- Keeps four cables, a bundle 18 mm across, off a hollow shaft that spins round them in a robot's elbow.
- Datum: the floor of a recess in the forearm, 52 mm across and 2 mm deep, round a 46 mm hole.
- A reducer's output face closes the recess. It has a 43 mm hole, and turns with the forearm.
- The spinning bore is 29 mm across and runs from 8 to 63 mm from the datum, at up to 3,000 rpm.
- Six screw heads spin with it, from 63 to 66 mm, outside a circle 30 mm across.
- A fixed bracket stands at 74 mm. A rubber bush in it grips the cables.
- The cables twist by 180 degrees each way.
- Yearly number: 400.

The tube must stand still relative to the forearm while the shaft races round it, so it is held at the forearm end only. A flange 51.8 mm across and 1.8 mm thick lies in the recess, and the output's face traps it when the joint is bolted up. No screws are needed. A flange as thick as the recess is deep would stand between the output and its seat if it came out any thicker, so this one is held to 1.8 mm, within 0.05 mm. At its thickest, 1.85 mm, it stays below the rim of a recess that is cut 0.1 mm too shallow. In one cut 0.1 mm too deep it has 0.35 mm of play at most (2.1 - 1.75), which moves the tube's far end by about 0.44 mm (0.35 x 65 / 51.8). With the flange's 0.1 mm of play sideways that makes 0.54 mm, which the shaft's clearance of 1 mm allows.

The tube is 27 mm outside, 1 mm clear of the spinning bore all round. Its own bore is 22 mm, which leaves 2 mm round the bundle. At 65 mm long it reaches 2 mm past the end of the spinning bore and stops 9 mm short of the bracket. The spinning screw heads reach 1 mm further than the tube, but they run 4 mm outside its bore ((30 - 22) / 2), and the bush grips the cables 9 mm from the mouth, so no cable can bow out to them.

Acetal suits the rubbing of the cables, and would do little harm if it ever touched the shaft. Both mouths are chamfered so that no jacket is cut. It is turned from rod in one piece, flange included.

CAD program (CadQuery, mm):

```python
"""J4 cable tube."""

import cadquery as cq

J4_TUBE_FLANGE = (52, 2)

J4_TUBE_FLANGE_T = J4_TUBE_FLANGE[1] - 0.2  # stays below the rim of its recess, so that the reducer's output finds its seat
J4_TUBE = [
    (11, 0.8),
    (11 + 0.8, 0),
    (J4_TUBE_FLANGE[0] / 2 - 0.1, 0),
    (J4_TUBE_FLANGE[0] / 2 - 0.1, J4_TUBE_FLANGE_T),
    (13.5, J4_TUBE_FLANGE_T),
    (13.5, 65 - 0.5),
    (13.5 - 0.5, 65),
    (11 + 0.8, 65),
    (11, 65 - 0.8),
]

result = cq.Workplane("XZ").polyline(J4_TUBE).close().revolve(360, (0, 0, 0), (0, 1, 0))
```
